This plate closes the frame of a floor scrubber above its tanks and catches spills; 400 a year. Positions are x, y in mm, y rearward; its top is z 0. M8 screws join four 25 mm square posts at (±245, -190) and (±245, 300). Through it pass a 150 mm round neck at (0, -96), a 284 x 168 neck with 40 mm corners at (-62, 114), a 38 mm hose at (-160, 310), a 40 mm grommet at (160, 330) and a 9 mm drain at (-40, 232). A 25 mm rim of 4 mm sheet, welded on top from x -218 to 126 and y -190 to 246, makes a tray round both necks and the drain. M4 screws hold brackets at (±232.4, ±120), (±125, -288.2), (±100, -218) and (±42, -296), and a rear cover against y 392 at x ±170, z -22. Trim takes 3.5 mm screws at (±168, -292) and (±225, -262). A lidar at (0, -278) has M3 screws at ±28 and a cable beneath. Stands near y 260 carry the hoist's eye, which pulls up with 1,500 N at (0, 165), so they also load the plate with a moment of 143 N m.

One sheet ties the four posts together, carries the hoist's pull to them and holds everything on top in place. It needs the welded rim for the pull: with the eye at y 165 the front posts take 413 N, which bends the plate by 161 N m at the rear edge of the larger neck's opening. The 229 mm of sheet beside that opening would alone see 264 MPa, over the 235 MPa of S235; with the rim's two sides on it, it stays near 90 MPa. I use 4 mm S235: it takes an M4 thread directly and the stands can be welded to it. It is laser-cut, folded and tapped, then powder coated after welding, as water will lie on it.

The plate is 516 mm wide, just enough to cover the posts' outer faces, and narrows toward the front. Both neck openings leave 1.5 mm all round, so the tanks can find their place and a soft seal can bridge the gap. The hose has a 56 mm hole, and the lidar's cable one of 20 mm.

At the rear a flange 400 mm wide turns down 36 mm. It gives the cover's screws an upright face at y 392 and stiffens the edge behind the large openings. All other holes are cut in the flat blank, so their positions depend on no fold.

The part in CadQuery (millimetres):

```python
"""Top plate."""

import math
import cadquery as cq

SIDES = (1, -1)
GLUE_LINE = 0.1
M3_CLEAR = 3.4
M8_CLEAR = 9


def cos(degrees):
    return math.cos(math.radians(degrees))


def tan(degrees):
    return math.tan(math.radians(degrees))


FRONT_WALL = 3.3
SIDE_WALL = 3.2
REAR_WALL = 3
LEAN = 6.5
TUCK = 17.5
CHIN_LEAN = 8
HIP_X, HIP_Z = 335, 279  # the widest line
NOSE_Y = -378
WAIST_Z = 392
CHIN_Z = 276
TAIL_Y = 395
CAMERA_FOOT = (42, -296)
VISOR_SCREWS = [(168, -292), (225, -262)]
BRACKET_T = 2
BRACKET_SCREW = 34
POST_X = 245
POST_Y = (-190, 300)
TOP_Z = 850
SHEET_T = 4
COVER_SCREW_X = 170
COVER_SCREW_DROP = 22
TANK_Y = (-96, 114)
NECK_D = 150
HATCH = (284, 168)
HATCH_X = -62
HATCH_R = 40
SPILL_DRAIN = (-40, 232)
SPILL_STUB = (12, 1.5, 25)
BLOWER = (-160, 310)
LIDAR_Y, LIDAR_SCREW, SLOT_SCREW = -278, 28, (100, -218)


def side_x(z):
    return HIP_X - (z - HIP_Z) * tan(LEAN) if z > HIP_Z else HIP_X - (HIP_Z - z) * tan(TUCK)


def nose_y(z):
    return NOSE_Y + (z - WAIST_Z) * tan(LEAN) if z > WAIST_Z else NOSE_Y + max(CHIN_Z - z, 0) * tan(CHIN_LEAN)


def far(p):
    return -p[0], *p[1:]


def whole(half):
    return [*half, *map(far, half[::-1])]


def four(x, y):
    return [(i * x, j * y) for i in SIDES for j in (SIDES if y else (1,))]


def two(x, y=0):
    return [(s * x, y) for s in SIDES]


UPPER_BRACKET_Y = (-120, 120)
NOSE_BRACKET_X = 125
UPPER_BRACKET_Z = TOP_Z + BRACKET_T
UPPER_BRACKET_X = side_x(UPPER_BRACKET_Z) - (SIDE_WALL + GLUE_LINE) / cos(LEAN)
NOSE_BRACKET_Y = nose_y(UPPER_BRACKET_Z) + (FRONT_WALL + GLUE_LINE) / cos(LEAN)
UPPER_SCREWS = [(s * (UPPER_BRACKET_X - BRACKET_SCREW), y) for s in SIDES for y in UPPER_BRACKET_Y]
NOSE_SCREWS = two(NOSE_BRACKET_X, NOSE_BRACKET_Y + BRACKET_SCREW)
POSTS = [spot for y in POST_Y for spot in two(POST_X, y)]
FLANGE_X, FLANGE_Y = 200, TAIL_Y - REAR_WALL
LIDAR_SCREWS = [(x, LIDAR_Y + y) for x, y in four(LIDAR_SCREW, LIDAR_SCREW)]
HARNESS_HOLE = (160, 330)
HARNESS_HOLE_D = 40


def cover_flange():
    """Turns the rear edge of a shelf down, for the rear cover's screws; the shelf's top is at z = 0."""
    bend = 2 * SHEET_T  # outer radius
    screws = (
        cq.Workplane("XZ", origin=(0, FLANGE_Y, 0))
        .pushPoints(two(COVER_SCREW_X, -COVER_SCREW_DROP))
        .circle(4 / 2)
        .extrude(SHEET_T)
    )
    return (
        cq.Workplane("YZ")
        .moveTo(FLANGE_Y, -36)
        .lineTo(FLANGE_Y, -bend)
        .tangentArcPoint((FLANGE_Y - bend, 0), relative=False)
        .lineTo(FLANGE_Y - 20, 0)
        .lineTo(FLANGE_Y - 20, -SHEET_T)
        .lineTo(FLANGE_Y - bend, -SHEET_T)
        .tangentArcPoint((FLANGE_Y - SHEET_T, -bend), relative=False)
        .lineTo(FLANGE_Y - SHEET_T, -36)
        .close()
        .extrude(FLANGE_X, both=True)
        .cut(screws)
    )


def hatch(more=0):
    """The opening for the recovery tank's neck, through the plate."""
    return (
        cq.Workplane("XY", origin=(HATCH_X, TANK_Y[1], 0))
        .rect(HATCH[0] + 2 * more, HATCH[1] + 2 * more)
        .extrude(-SHEET_T)
        .edges("|Z")
        .fillet(HATCH_R + more)
    )


def make_top_plate():
    return (
        cq.Workplane("XY")
        .polyline(whole([(150, -314), (258, -256), (258, 345), (215, FLANGE_Y - 2 * SHEET_T - 4)]))
        .close()
        .extrude(-SHEET_T)
        .edges("|Z")
        .fillet(6)
        .union(cover_flange())
        .cut(hatch(1.5))
        .pushPoints([(0, TANK_Y[0])]).hole(NECK_D + 3)
        .pushPoints([BLOWER]).hole(56)
        .pushPoints([HARNESS_HOLE]).hole(HARNESS_HOLE_D)
        .pushPoints(POSTS).hole(M8_CLEAR)
        .pushPoints(UPPER_SCREWS + NOSE_SCREWS + two(*SLOT_SCREW) + two(*CAMERA_FOOT)).hole(4)
        .pushPoints([(s * x, y) for s in SIDES for x, y in VISOR_SCREWS]).hole(4.2)
        .pushPoints(LIDAR_SCREWS).hole(M3_CLEAR)
        .pushPoints([(0, LIDAR_Y)]).hole(20)
        .pushPoints([SPILL_DRAIN]).hole(SPILL_STUB[0] - 2 * SPILL_STUB[1])
    )


result = make_top_plate()
```
